Twenty thousand servo motors a year need a cap over the encoder at their rear, tight against hosed water and able to pass on the heat of electronics that work at 70 °C. Measured from the rear shield's face, it centres on a 65.92 mm pilot, 5.5 mm high, that carries an O-ring, and meets four M4 threads at 44 mm radius, at 30, 150, 210 and 330°; encoder and wires fill a cylinder 60 mm across and 38 mm high, widened to 64 mm over its lowest 8.5 mm. On the 90° side it carries a connector centred 23 mm up, with a 38.1 mm square flange, four M3 screws 29.4 mm apart, a 27 mm round back and solder cups reaching 11 mm behind the flange; the cap may stand 50 mm high within a 130 mm square.

A thin, closed cap with a side opening is a die-casting job: A380, one core for the inside and one slide for the connector's way in.

The body is 72 mm across and 42.5 mm high, with a 2.6 mm end wall. The foot is bored to 66 mm over 6 mm, because the O-ring needs a smooth land that a drafted casting can't give.

The connector's pad lies 50 mm from the axis. Its solder cups then end about 39 mm out, clear of the 30 mm radius that encoder and wires fill. The opening is square with four bosses left in its corners, so the M3 threads get 6.5 mm of depth. A pocket under the pad, 4.2 mm high, avoids a thick lump at the foot.

Nineteen ribs out to 78 mm add cooling surface and draw with the die. Four ears, 4.5 mm thick, take the M4 screws.

The part in build123d (millimetres):

```python
"""Encoder cover."""

import math
from functools import cache
from build123d import *

FRAME = 130
COVER_AT = 141
END_AT = 183.5
ENCODER_RECEPTACLE_AT = 164
STOCK = 0.6  # on faces that are machined
DRAFT_IN = 3
PITCH = {2: 0.4, 3: 0.5, 4: 0.7, 6: 1}
CLEARANCE = {2: 2.4, 3: 3.4, 4: 4.5, 6: 6.6}
PILOT_D = 66
PILOT_H = 5.5
COVER_H, COVER_D, COVER_WALL = END_AT - COVER_AT, 72, 2.6
FIN_D, FIN_T, FIN_STEP, FINS = 78, 3.8, 15, 19
PAD_W, PAD_Y = 40.4, 50
PAD_CORE_H, COVER_PORT, MS_BOSS_D = 4.2, 32.6, 7.2
COVER_SCREW_R, COVER_SCREW_ANGLES, COVER_EAR_D, COVER_EAR_T = 44, (30, 150, 210, 330), 10, 4.5
MS_HOLES = 29.4
BOTTOM = (Align.CENTER, Align.CENTER, Align.MIN)


def slope(degrees):
    return math.tan(math.radians(degrees))


def polar(radius, degrees):
    return radius * math.cos(math.radians(degrees)), radius * math.sin(math.radians(degrees))


def ring_of(radius, angles):
    return [polar(radius, a) for a in angles]


def grid(length, width):
    return [(x * length / 2, y * width / 2) for x, y in ((-1, -1), (1, -1), (1, 1), (-1, 1))]


def rounded_polygon(corners):
    """A third number rounds its corner."""
    with BuildSketch() as shape:
        Polygon(*[corner[:2] for corner in corners], align=None)
        for x, y, *radius in corners:
            if any(radius):
                fillet(shape.vertices().sort_by_distance((x, y, 0))[0], *radius)
    return shape.sketch


def half_section(points):
    """The outline (radius, z) of a round body."""
    return Plane.XZ * rounded_polygon(points)


def holes(places, d, depth, plane=Plane.XY, point=False, cone=0):
    """Holes sunk from a plane against its normal; point: they end in the drill's point; cone: their countersink."""
    mouth = [(cone / 2, 0), (d / 2, (d - cone) / 2)] if cone else [(d / 2, 0)]
    with BuildPart() as hole:
        revolve(half_section([(0, 0), *mouth, (d / 2, -depth), (0, -depth - point * d / 2 * slope(20))]), Axis.Z)
    return [plane * Pos(x, y) * hole.part for x, y in places]


def tap_drill_depth(size, thread):
    return thread + 3 * PITCH[size]


def tapped(places, size, thread, plane):
    """Blind tapped holes: the thread at its major diameter, and the tap drill's hole below it."""
    return holes(places, size, thread, plane) + holes(places, size - PITCH[size], tap_drill_depth(size, thread), plane, point=True)


def from_rear(z):
    return Plane.XY.offset(z)


def from_front(z):
    """Seen from the front: x stays, y turns over."""
    return Plane((0, 0, z), x_dir=(1, 0, 0), z_dir=(0, 0, -1))


def drafted(outline, height, angle=DRAFT_IN, round_top=0.0):
    """A core that stands on its outline."""
    with BuildPart() as core:
        extrude(outline, amount=height)
        draft(core.faces().filter_by(Axis.Z, reverse=True), Plane.XY, angle)
        if round_top:
            fillet(core.edges().group_by(Axis.Z)[-1], round_top)
    return core.part


COVER_SCREWS = ring_of(COVER_SCREW_R, COVER_SCREW_ANGLES)
COVER_PAD = Plane((0, PAD_Y, ENCODER_RECEPTACLE_AT - COVER_AT), x_dir=(0, 0, 1), z_dir=(0, 1, 0))
COVER_BORE_L, COVER_DRAFT, MS_THREAD = PILOT_H + 0.5, 1, 6.5
COVER_BORE = [(PILOT_D / 2 + 0.4, 0), (PILOT_D / 2, 1.1), (PILOT_D / 2, COVER_BORE_L)]
MS_SCREWS = grid(MS_HOLES, MS_HOLES)


@cache
def cover_room():
    """What the die's core forms."""
    mouth, top = PILOT_D / 2 - STOCK / 2, COVER_H - COVER_WALL
    with BuildPart() as room:
        revolve(half_section([(0, -STOCK), (mouth, -STOCK), (mouth - top * slope(1.6), top), (0, top)]), Axis.Z)
        fillet(room.edges().group_by(Axis.Z)[-1], 2)
    return room.part


def cover_pad_core():
    """Keeps the pad's foot from being a lump."""
    with BuildPart() as core:
        with BuildSketch(Plane.XY.offset(-STOCK)):
            Rectangle(PAD_W - 2 * COVER_WALL, PAD_Y - COVER_WALL, align=(Align.CENTER, Align.MIN))
            Circle(PILOT_D / 2 + COVER_WALL, mode=Mode.SUBTRACT)
            fillet(vertices(), 1.5)
        extrude(amount=PAD_CORE_H + STOCK, taper=2 * DRAFT_IN)
        fillet(core.edges().group_by(Axis.Z)[-1], 0.6)
    return core.part


def between_bosses(length, width):
    """The room behind a receptacle, less the bosses for its screws."""
    with BuildSketch() as room:
        Rectangle(length, width)
        with Locations(*MS_SCREWS):
            Circle(MS_BOSS_D / 2, mode=Mode.SUBTRACT)
        fillet(room.vertices(), 1.4)
    return room.face()


@cache
def cover_port():
    """What the die's slide forms: the way to the receptacle."""
    return COVER_PAD * from_front(2).location * drafted(between_bosses(COVER_PORT, COVER_PORT), 30, 1.3)


@cache
def encoder_cover_casting():
    """As it leaves the die, which parts at the foot."""
    with BuildPart() as casting:
        with BuildSketch(Plane.XY.offset(-STOCK)) as body:
            Circle(COVER_D / 2)
            with PolarLocations(FIN_D / 2 - 3, FINS, 90 + 3 * FIN_STEP, FINS * FIN_STEP):
                RectangleRounded(6, FIN_T, 1.3)
            with Locations((0, (PAD_Y + STOCK + 0.7) / 2)):
                RectangleRounded(PAD_W, PAD_Y + STOCK + 0.7, 1.5)
        extrude(amount=COVER_H + STOCK, taper=COVER_DRAFT)
        with BuildSketch(Plane.XY.offset(-STOCK)):
            for angle in COVER_SCREW_ANGLES:
                with Locations(polar(COVER_SCREW_R - 5, angle)):
                    SlotCenterToCenter(10, COVER_EAR_D, rotation=angle)
        extrude(amount=COVER_EAR_T + STOCK, taper=DRAFT_IN)
        add([cover_room(), cover_pad_core()], mode=Mode.SUBTRACT)
        add(cover_port(), mode=Mode.SUBTRACT)
    return casting.part


with BuildPart() as cover:
    add(encoder_cover_casting())
    revolve(half_section([(0, -1), (FRAME, -1), (FRAME, 0), *COVER_BORE, (0, COVER_BORE_L)]), Axis.Z, mode=Mode.SUBTRACT)
    with Locations(COVER_PAD):
        Box(FRAME, FRAME, 5, align=BOTTOM, mode=Mode.SUBTRACT)
    add(holes(COVER_SCREWS, CLEARANCE[4], COVER_EAR_T, from_rear(COVER_EAR_T)), mode=Mode.SUBTRACT)
    add(tapped(MS_SCREWS, 3, MS_THREAD, COVER_PAD), mode=Mode.SUBTRACT)

result = cover.part
```
